- Carries a powder trough at its front and the two dosing spindles that pass through it.
- Datum: its seat on a 1.5 mm hood sheet, and the line midway between the spindles; +x toward the trough. Seen from the trough, +y is to the left and +z up.
- Behind the sheet is a 12 mm plate with a 50 mm bore on the datum line and M6 threads at (−70, 14), (70, 14), (−50, −64), (72, −30).
- Trough: clamped on a 91 mm ferrule joint at x = 25.5, over a 1 mm gasket. Its face has a recess 64 across and 3 deep.
- Spindles: 10 mm, at y = ±8.25, 260 rpm; bushes 14 × 10, seals 14 × 3. Gears run directly behind the plate.
- A 32 mm shaft tube plugs in at (36, −62).
- Trough, hopper and powder, with agitator gearbox, lid, clamps and discharge tube: about 33 kg, 154 mm in front of the joint.
- 12 a year.

One piece has to line up the trough, both spindles and the gears behind, so I turn it from a single 304 bar and bore both spindle ways straight through, 14 mm, with a 2.5 mm web between them. A bush at each end puts their middles 29 mm apart, and the seals sit in the nose.

At the front a 63.96 mm spigot centres the trough. It stands 4 mm proud, 1 for the gasket and 3 to bottom in the recess, so metal squares the joint, not the gasket. At the back a 49.95 mm register reaches through sheet and plate to the gears.

At the seat the overhang is 33 × 9.81 × 0.18 = 58 Nm. A disc 170 across and 12 thick spreads it, and the two upper screws see at most about 260 N each. I set the disc 12 mm below the spindles so that it also takes in the shaft tube's socket.

The part in CadQuery (millimetres):

```python
"""Feeder head. It carries the trough on its ferrule and the dosing spindles in its bushes.

Here x and y are the datum's y and z; z runs away from the trough, and the seat is at z = 390.
"""

import cadquery as cq

THIN = 1.5
SPIGOT_PLAY = 0.04
FERRULE_T = 4
GASKET_T = 1
HEAD_FERRULE = 91
BEADS, BEAD_D = {HEAD_FERRULE: 83.5}, 3  # their grooves centre the gaskets
DOSING_CENTRES = 16.5
DOSING_TWIN = [(DOSING_CENTRES / 2, 0), (-DOSING_CENTRES / 2, 0)]
SPOUT_D = 50
HOPPER_Y = 36
HEAD_JOINT = 364
NECK_D = 70
HOOD_X = (181, 390, 642)
UPRIGHT_X, PLATE_T = HOOD_X[1] + THIN, 12
DRIVE_X = UPRIGHT_X + PLATE_T
HEAD_D, HEAD_DROP, HEAD_T = 170, 12, 12
HEAD_SCREWS = [(-70, 14), (70, 14), (-50, -64), (72, -30)]
STIR_DROP = 62
STIR_TUBE_D = 32
HEAD_SPIGOT_D, HEAD_RECESS = 64, 3  # the spigot centres the trough, and bottoms in its recess to square it
HEAD_NOSE_X = HEAD_JOINT - GASKET_T / 2 - HEAD_RECESS
BUSH = (10, 14, 10)
CLEAR = {3: 3.4, 4: 4.5, 5: 5.5, 6: 6.6, 8: 9, 10: 11, 12: 13.5}

face, stir = HOOD_X[1] - HEAD_T, [(HOPPER_Y, -STIR_DROP)]
joint_face = HEAD_JOINT + GASKET_T / 2
spigot_r, flange_r, lead = (HEAD_SPIGOT_D - SPIGOT_PLAY) / 2, HEAD_FERRULE / 2, 0.5

plate = (
    cq.Workplane("XY", origin=(0, -HEAD_DROP, face))
    .circle(HEAD_D / 2)
    .extrude(HEAD_T)
    .faces("<Z")
    .edges()
    .chamfer(2)
)

# spigot, clamp ferrule and neck
ferrule = (
    cq.Workplane("XZ")
    .polyline([
        (0, HEAD_NOSE_X),
        (spigot_r - lead, HEAD_NOSE_X),
        (spigot_r, HEAD_NOSE_X + lead),
        (spigot_r, joint_face),
        (flange_r, joint_face),
        (flange_r, joint_face + 3),
        (flange_r - 3, joint_face + FERRULE_T),
        (NECK_D / 2, joint_face + FERRULE_T),
        (NECK_D / 2, face),
        (0, face),
    ])
    .close()
    .revolve(360, (0, 0, 0), (0, 1, 0))
)

# groove for the gasket's bead
groove = (
    cq.Workplane("XZ")
    .moveTo(BEADS[HEAD_FERRULE] / 2, joint_face)
    .circle(BEAD_D / 2)
    .revolve(360, (0, 0, 0), (0, 1, 0))
)

spout = cq.Workplane("XY", origin=(0, 0, face)).circle((SPOUT_D - 0.05) / 2).extrude(DRIVE_X - face)

result = (
    plate.union(ferrule.cut(groove))
    .union(spout)
    .faces(">Z")
    .workplane(origin=(0, 0, 0))
    .pushPoints(DOSING_TWIN)
    .hole(BUSH[1])
    .pushPoints(stir)
    .hole(STIR_TUBE_D + 0.1)
    .pushPoints(HEAD_SCREWS)
    .hole(CLEAR[6])
)
```
